The elbow of a milking arm turns the load path by 90°, from a joint's output disc into the forearm tube, and lets a bundle of leads through. Its two axes cross at the datum. On the first, 66 mm from the datum, the mouth takes a 109.9 mm disc to a depth of 13 mm; the disc has eight radial M4 threads 6.2 mm in from the edge and a 4 mm pin on the forearm's side. A stretched rubber band covers those screws on a 119 mm seat, 12 mm wide. On the second axis the forearm tube begins at 70 mm: 78 mm outside, 68 mm bore for 35 mm, with six radial M4 screws 26 mm in and a hole for a 2.5 mm pin in its end, 36.5 mm off the axis on the side away from the mouth. The joint can apply 204 N m. Everything is hosed down. Ten a year.

A hollow bend that shrinks from 119 to 68 mm suits casting, and at ten a year only a sand pattern pays. The metal is A356. One core forms the room and reaches out at both ends, so it is well held. Along the middle of the bend its sides are about 5 mm thick.

The ends are machined. The mouth gets its 110 mm bore, the band's seat, eight countersunk holes and a slot for the pin. That leaves a 4.5 mm wall, into which the screw heads sink.

The forearm sits on a spigot 67.96 mm across and 34 mm long, with six M4 threads. Its bore is 56 mm. The weakest ring is at the seal groove, 65.7 mm across: 204,000 / 13,100 mm³ = 16 MPa, far below the casting's yield.

An O-ring in that groove, 10 mm from the shoulder, stops water that enters at the tube's end. It does not guard the six screws: they lie beyond it, and their holes go right through into the bore. So they go in with thread locker, and with anaerobic sealant under their heads. A 2.5 mm dowel in the shoulder sets the forearm's angle before the screws go in.

The model, in FreeCAD:

```python
"""Elbow."""

import math
import FreeCAD as App
import Part
from FreeCAD import Vector

X, Y, Z = Vector(1, 0, 0), Vector(0, 1, 0), Vector(0, 0, 1)
CLEAR = {2.5: 2.9, 3: 3.4, 4: 4.5, 5: 5.5, 6: 6.6, 8: 9}
CONE = 2.24  # ISO 10642 head, in thread diameters
SUNK = 0.2  # countersunk heads lie this far under the face
PLAY = 0.04  # off each spigot
LEAD_IN = 0.5
DOWEL_D = 4
PIN_D = 2.5
DOWEL_IN = 5
ELBOW_OFFSET = 135
SEAM_GAP = 0.5
# the large joint's mouth
D, FRONT = 124, 68.5
BAND_W, BAND_SEAT = 12, 119
MOUTH_D, MOUTH_DEEP = 110, 13
RADIAL_N, RADIAL_M, RADIAL_AT = 8, 4, 6.2
MOUTH_Z = -FRONT - SEAM_GAP  # where the next link begins
SEAL_W = 2
SEAL_DEEP = 1.15
CAST_STOCK, CAST_R = 2.5, 3
ELBOW_MOUTH, ELBOW_BRANCH = ELBOW_OFFSET + MOUTH_Z, 70
ELBOW_SPIGOT_D = 68
ELBOW_SPIGOT_L = 34
ELBOW_NECK_D = 56
ELBOW_SEAL_AT = 10
ELBOW_ROWS = ((61, -54, -61, -54, 61), (60.8, -51, -59, -27, 59), (61.2, -48.5, -52, -1, 56), (62.2, -46, -38, 23, 53), (63.6, -44, -15, 40, 50), (65.4, -42.5, 13, 46, 47), (67.5, -41.5, 42, 44.5, 44), (70, -41, 70, 41, 41))
ELBOW_ROOM_ROWS = ((52.5, -54, -52.5, -54, 52.5), (54, -45, -47, -2.5, 51), (55.5, -41.5, -34, 20, 48), (57, -38.5, -13, 35.5, 45), (58.2, -36.5, 13, 41, 42), (59.5, -35, 38, 39.5, 38.5), (61, -34, 61, 34, 34))
FORE_D = 78
FORE_SCREWS = 6
FORE_SCREWS_AT = 26


def polar(r, angle, z=0.0):
    return Vector(r * math.cos(math.radians(angle)), r * math.sin(math.radians(angle)), z)


def spaced(count):
    """Angles of a screw ring, set off by half a step."""
    return [(k + 0.5) * 360 / count for k in range(count)]


def countersunk(m, deep):
    """A countersunk clearance hole below z = 0."""
    top, bore = CONE * m / 2 + SUNK, CLEAR[m] / 2
    over = 0.5
    head = Part.makeCone(bore, top + over, top - bore + over, Vector(0, 0, bore - top))
    return Part.makeCylinder(bore, deep, Vector(0, 0, -deep)).fuse(head)


def seal_groove(bore, x):
    """An O-ring's groove about the x axis, in a spigot that sits in this bore."""
    start = Vector(x - SEAL_W / 2, 0, 0)
    root = Part.makeCylinder(bore / 2 - SEAL_DEEP, SEAL_W, start, X)
    return Part.makeCylinder(bore / 2 + 1, SEAL_W, start, X).cut(root)


def dowel_hole(d, deep, origin, direction):
    """A blind reamed hole, from the face at origin into the part."""
    hole = Part.makeCylinder(d / 2, deep + 1, origin - direction, direction)
    tip = Part.makeCone(d / 2, 0, 0.3 * d, origin + direction * deep, direction)
    return hole.fuse(tip)


def mouth_cut():
    """What is machined off the link's end to take an output flange: bore, seat of the band, holes of the radial screws, slot of the dowel."""
    r = MOUTH_D / 2
    wall = (BAND_SEAT - MOUTH_D) / 2
    end = Vector(0, 0, -ELBOW_MOUTH)
    cuts = [
        Part.makeCylinder(r, MOUTH_DEEP, end),
        Part.makeCone(r + LEAD_IN, r, LEAD_IN, end),
        Part.makeCylinder(D / 2 + 5, BAND_W, end).cut(Part.makeCylinder(BAND_SEAT / 2, BAND_W, end)),
    ]
    for a in spaced(RADIAL_N):
        screw = countersunk(RADIAL_M, wall + 1)
        screw.Placement = App.Placement(polar(BAND_SEAT / 2, a, RADIAL_AT - ELBOW_MOUTH), App.Rotation(Z, polar(1, a)))
        cuts.append(screw)
    slot_l, slot_w = 2 * wall + 2, DOWEL_D + PLAY
    slot_depth = RADIAL_AT + DOWEL_D / 2 + 0.5
    cuts.append(Part.makeBox(slot_l, slot_w, slot_depth, Vector((BAND_SEAT - slot_l) / 2, -slot_w / 2, -ELBOW_MOUTH)))
    return cuts


def elbow_bend(rows, mouth_r, spigot_r, over):
    """A reducing bend with a straight stub at each end."""
    sections = []
    for x0, z0, x1, z1, half in rows:
        inside, outside = Vector(x0, 0, z0), Vector(x1, 0, z1)
        across = inside - outside
        ellipse = Part.Ellipse(Vector(0, 0, 0), max(across.Length / 2, half), half).toShape()
        ellipse.Placement = App.Placement((inside + outside) * 0.5, App.Rotation(across, Y, across.cross(Y), "XYZ"))
        sections.append(Part.Wire([ellipse]))
    bend = Part.makeLoft(sections, True, False, False, 8)
    mouth = Part.makeCylinder(mouth_r, ELBOW_MOUTH + rows[0][1] + over, Vector(0, 0, -ELBOW_MOUTH - over))
    x = rows[-1][0]
    spigot = Part.makeCylinder(spigot_r, ELBOW_BRANCH + ELBOW_SPIGOT_L - x + over, Vector(x, 0, 0), X)
    return bend.fuse(mouth).fuse(spigot).removeSplitter()


def elbow_room(over):
    room = elbow_bend(ELBOW_ROOM_ROWS, MOUTH_D / 2 - CAST_STOCK - 0.2, ELBOW_NECK_D / 2, over)
    x, r = ELBOW_ROOM_ROWS[-1][-3:-1]
    end = Part.makeCylinder(r, CAST_R + 0.5, Vector(x, 0, 0), X)
    end = end.makeFillet(CAST_R, [e for e in end.Edges if e.CenterOfMass.x > x + CAST_R + 0.4])
    return room.fuse(end).removeSplitter()


FORE_PIN_R = (FORE_D + ELBOW_SPIGOT_D) / 4

elbow = elbow_bend(ELBOW_ROWS, BAND_SEAT / 2 + 1, (ELBOW_SPIGOT_D - PLAY) / 2, 0)
spigot_end = ELBOW_BRANCH + ELBOW_SPIGOT_L
elbow = elbow.makeChamfer(LEAD_IN, [e for e in elbow.Edges if e.CenterOfMass.x > spigot_end - 0.01])
elbow = elbow.cut(elbow_room(1))
elbow = elbow.cut(mouth_cut())
elbow = elbow.cut(seal_groove(ELBOW_SPIGOT_D, ELBOW_BRANCH + ELBOW_SEAL_AT))
for a in spaced(FORE_SCREWS):
    outward = Vector(0, math.sin(math.radians(a)), math.cos(math.radians(a)))
    elbow = elbow.cut(Part.makeCylinder(2, ELBOW_SPIGOT_D / 2 + 1, Vector(ELBOW_BRANCH + FORE_SCREWS_AT, 0, 0), outward))
elbow = elbow.cut(dowel_hole(PIN_D, DOWEL_IN + 1, Vector(ELBOW_BRANCH, 0, FORE_PIN_R), Vector(-1, 0, 0)))

result = elbow.removeSplitter()
Part.show(result)
```
